Low on the robot's flank, between drive wheel and corner, sits a guard panel that takes the scrapes from racks and pallet trucks. Staff at the customer's site must be able to change it with one hand tool.

Measure along the robot from the axle, and upward from the floor. The panel fills the space from the wheel's arch to 345 mm. The arch is a circle of 124 mm radius, centred 100 mm up. The cover above starts at 71 mm, and the robot's underside is at 25 mm.

Behind the panel is a bracket with two M5 threads at 183 and 213 mm, 57 mm up. The floor plate's edge, from 25 to 31 mm up, lies in the same plane. We will set both back by the thickness you choose, up to 6 mm.

Nothing may stand out from its face. This hand: 600 a year.

Two countersunk M5 screws are the quickest fixing that leaves nothing to catch on a rack. They also set the thickness. The countersink is 11.2 mm wide at the face and 2.85 mm deep, so it would cut right through 2.28 mm sheet. In 4.76 mm steel, 1.9 mm of straight hole remains under the head.

The rest is a flat outline: 25 to 70.5 mm high, ending at 345 mm, with an arc of 124.5 mm radius towards the wheel. That leaves half a millimetre to the cover and the arch.

The panel is held near its middle only, but its lower edge lies against the floor plate over nearly its whole length. A low knock goes straight into the plate instead of bending the panel about its screws.

S235 is enough for a part that is meant to be scraped and changed. It is laser cut, countersunk and powder coated.

The part in FreeCAD (millimetres):

```python
"""Side skirt, drawn lying flat: x runs along the robot from the axle, y is the height over the floor, and the outer face is on top."""

import FreeCAD as App
import Part
from FreeCAD import Vector

SIDES = (1, -1)  # right, left
CLEAR = {3: 3.4, 4: 4.5, 5: 5.5, 6: 6.6, 8: 9, 10: 11}  # ISO 273 clearance holes
SINK = 2.24  # ISO 10642 head, in screw diameters
HEAVY = 4.76
FLOOR_Z, BELT_Z = 25, 71
SKIRT_T, SKIRT_END, SKIRT_GAP = HEAVY, 345, 0.5
SKIRT_TOP = BELT_Z - SKIRT_GAP
SIDE_SCREW_Y = 198
SIDE_SCREW_PITCH = 30
SKIRT_SCREW_Z = 57
SCREW_PAIR = [(u * SIDE_SCREW_PITCH / 2, 0) for u in SIDES]
ARCH_OUT = 124
AXLE_Z = 100


def outline(points):
    """A face with straight edges."""
    corners = [Vector(x, y, 0) for x, y in points]
    return Part.Face(Part.makePolygon(corners + corners[:1]))


def countersinks(places, screw, z, depth):
    """Clearance holes with 90 degree countersinks in the face at z, which looks up."""
    r, big = CLEAR[screw] / 2, SINK * screw / 2
    sink = big - r
    holes = []
    for x, y in places:
        hole = Part.makeCylinder(r, depth - sink, Vector(x, y, z - depth))
        head = Part.makeCone(r, big, sink, Vector(x, y, z - sink))
        holes.append(hole.fuse(head))
    return holes


def shifted(places, x, y):
    return [(x + u, y + v) for u, v in places]


def skirt_holes(way):
    return shifted(SCREW_PAIR, way * SIDE_SCREW_Y, SKIRT_SCREW_Z)


way = 1

skirt = outline([(0, FLOOR_Z), (way * SKIRT_END, FLOOR_Z), (way * SKIRT_END, SKIRT_TOP), (0, SKIRT_TOP)])
part = skirt.extrude(Vector(0, 0, SKIRT_T))
arch = Part.makeCylinder(ARCH_OUT + SKIRT_GAP, SKIRT_T + 2, Vector(0, AXLE_Z, -1))
part = part.cut(arch)
for hole in countersinks(skirt_holes(way), 5, SKIRT_T, SKIRT_T):
    part = part.cut(hole)

result = part.removeSplitter()
Part.show(result)
```
